- Swings one finger of a robot gripper, and is itself driven by a short arm.
- Datum: the body pivot at (0, 0), x toward the finger's joint, z along the pins.
- Body pivot: a 4 mm pin, fixed in this link, turns in bushes 22.2 mm apart.
- Finger joint at (55, 0): a 4 mm pin, also fixed here. The finger is 11 mm thick, has square edges and reaches up to 6.4 mm from the pin into this link's fork.
- Drive: a 3 mm pin at (−7.0, −7.8) carries a block 5 × 5 × 10.5 mm, which slides in a nut 11 mm thick. Nut and block pass through the middle of this link's height.
- The link swings through 75°.
- Loads: 40 N across the finger joint and about 165 N along the link; up to 300 N at the drive pin.
- Another link runs beside it: stay within 12 mm of width along the bar.
- Dry workshop use; 6,000 a year.

The three pin holes decide how evenly the fingers close, so they are reamed in one set-up, before the forks are opened. Flat 6061 bar suits this and needs no die.

The link is 22 mm high, which leaves 0.1 mm to each bush. Both ends are forked with a gap of 11.2 mm, so finger and nut run with 0.1 mm on either side. The front fork is 9 mm deep from the pin; its round corners leave 7.2 mm at the edges of a centred finger, which clears it by 0.8 mm. A finger that lies against one prong has only 6.5 mm there and clears by 0.1 mm, too little for milling tolerances. The front fork must be 9.5 mm deep, which leaves 0.6 mm. The holes are 0.03 mm under the pins' size, so the pins are pressed in.

The short arm is 7 mm wide and 10.5 mm long from pivot to drive pin. It shares the rear fork, which holds the drive pin on both sides of the block.

The bar is 10 mm wide. At the pivot's hole, its two prongs of 5.4 mm see 40 × 55 / 168 = 13 MPa in bending. Two 8 mm holes between the forks take out metal that isn't needed.

CAD program (FreeCAD, mm):

```python
"""Outer link."""

import FreeCAD as App
import Part
from FreeCAD import Vector
from math import acos, cos, degrees, radians, sin

PRESS = 0.03


def polar(radius, angle):
    return Vector(radius * cos(radians(angle)), radius * sin(radians(angle)), 0)


LINK_L = 55
LINK_H = 22
FORK_GAP = 11.2
PIVOT_D = 4
OUTER_W = 10
OUTER_FORKS = (13, 8)
OUTER_EYES = ([(22, 0), (37, 0)], 8, OUTER_W)  # at, d, depth
SPREAD = 42
CRANK = 10.5
CRANK_W = 7
CRANK_PIN = 3
CRANK_TURN = -90 - SPREAD
CRANK_AT = polar(CRANK, CRANK_TURN)


def drill_down(at, diameter, depth):
    """Cutters going down from the top of the link."""
    top = Vector(0, 0, LINK_H / 2)
    return [Part.makeCylinder(diameter / 2, depth, p + top, Vector(0, 0, -1)) for p in at]


def drill_across(at, diameter, depth):
    """Cutters going in from the near flank; at holds x and z."""
    return [Part.makeCylinder(diameter / 2, depth, Vector(x, -OUTER_W / 2, z), Vector(0, 1, 0)) for x, z in at]


def forks(ends):
    gaps = []
    for x, depth in ends:
        gap = Part.makeBox(2 * depth + 2, 4 * OUTER_W, FORK_GAP,
                           Vector(x - depth - 1, -2 * OUTER_W, -FORK_GAP / 2))
        gaps.append(gap.makeFillet(2.5, [e for e in gap.Edges if e.BoundBox.YLength > 1]))
    return gaps


def bell_crank():
    """The outer link with its short arm."""
    r = OUTER_W / 2
    flare = degrees(acos((OUTER_W - CRANK_W) / 2 / CRANK))
    near = polar(r, CRANK_TURN - flare)
    far = [CRANK_AT + polar(CRANK_W / 2, CRANK_TURN + side * flare) for side in (-1, 1)]
    tip = CRANK_AT + polar(CRANK_W / 2, CRANK_TURN)

    # The arm's lower flank meets the underside of the bar here
    half = (flare - SPREAD) / 2
    corner = polar(r / cos(radians(half)), -90 + half)

    start = Vector(0, r, 0)
    low = Vector(LINK_L, -r, 0)
    high = Vector(LINK_L, r, 0)
    outline = [
        Part.Arc(start, polar(r, 120), near),
        Part.LineSegment(near, far[0]),
        Part.Arc(far[0], tip, far[1]),
        Part.LineSegment(far[1], corner),
        Part.LineSegment(corner, low),
        Part.Arc(low, Vector(LINK_L + r, 0, 0), high),
        Part.LineSegment(high, start),
    ]
    lever = Part.Face(Part.Wire([c.toShape() for c in outline]))
    lever.translate(Vector(0, 0, -LINK_H / 2))
    body = lever.extrude(Vector(0, 0, LINK_H))
    return body.makeFillet(7, [e for e in body.Edges if (e.CenterOfMass - corner).Length < 1e-3])


link = bell_crank()
link = link.cut(forks(zip((0, LINK_L), OUTER_FORKS)))
link = link.cut(drill_across(*OUTER_EYES))
link = link.cut(drill_down([Vector(0, 0, 0), Vector(LINK_L, 0, 0)], PIVOT_D - PRESS, LINK_H))
link = link.cut(drill_down([CRANK_AT], CRANK_PIN - PRESS, LINK_H))

result = link
Part.show(result)
```
